A welding robot stands on a pedestal, and this part is the upright between the pedestal's two plates. The foot plate is 20 mm thick and the top plate 24 mm, and the top face must lie 600 mm above the floor. The upright carries about 180 kg and a tilting moment of up to 2 kN m from any side. When the arm stretches out, the moment shifts by 450 N m, and this may move the tool, 1.4 m from the centre, by no more than 0.05 mm. Four M20 anchor nuts sit on the foot at 160 mm from both centre lines and need room for a socket, so the upright must stay inside a 280 mm square. It stands indoors among weld spatter; 600 are needed a year.

The plates leave 600 - 20 - 24 = 556 mm, and that is the sawn length. Stiffness sets the section, since strength hardly matters: 2 kN m on a 250 x 250 x 8 mm square tube gives about 3.5 MPa.

With a second moment of area of 72 million mm⁴, a shift of 450 N m tilts the top by 0.000017 rad, or 0.02 mm at 1.4 m. A 150 mm tube with the same wall would move the tool by 0.12 mm and fail the limit.

The 250 mm width leaves 58 mm from each anchor's centre to the tube's rounded corner, enough for a socket. S235 hollow section welds readily to both plates, and its two square-cut ends are the only work on it. The corners keep the section's 20 mm radius.

The part in CadQuery (millimetres):

```python
"""Pedestal tube. Its lower end is on z = 0, which is the foot plate's upper face, 20 mm above the floor."""

import cadquery as cq

PEDESTAL_H = 600

PEDESTAL_TUBE, PEDESTAL_WALL, PEDESTAL_CORNER = 250, 8, 20
PEDESTAL_TOP_T = 24
PEDESTAL_FOOT_T = 20
PEDESTAL_TUBE_L = PEDESTAL_H - PEDESTAL_TOP_T - PEDESTAL_FOOT_T

bore = PEDESTAL_TUBE - 2 * PEDESTAL_WALL

tube = (
    cq.Workplane("XY")
    .rect(PEDESTAL_TUBE, PEDESTAL_TUBE)
    .extrude(PEDESTAL_TUBE_L)
    .edges("|Z")
    .fillet(PEDESTAL_CORNER)
)
inside = (
    cq.Workplane("XY")
    .rect(bore, bore)
    .extrude(PEDESTAL_TUBE_L)
    .edges("|Z")
    .fillet(PEDESTAL_CORNER - PEDESTAL_WALL)
)

result = tube.cut(inside)
```
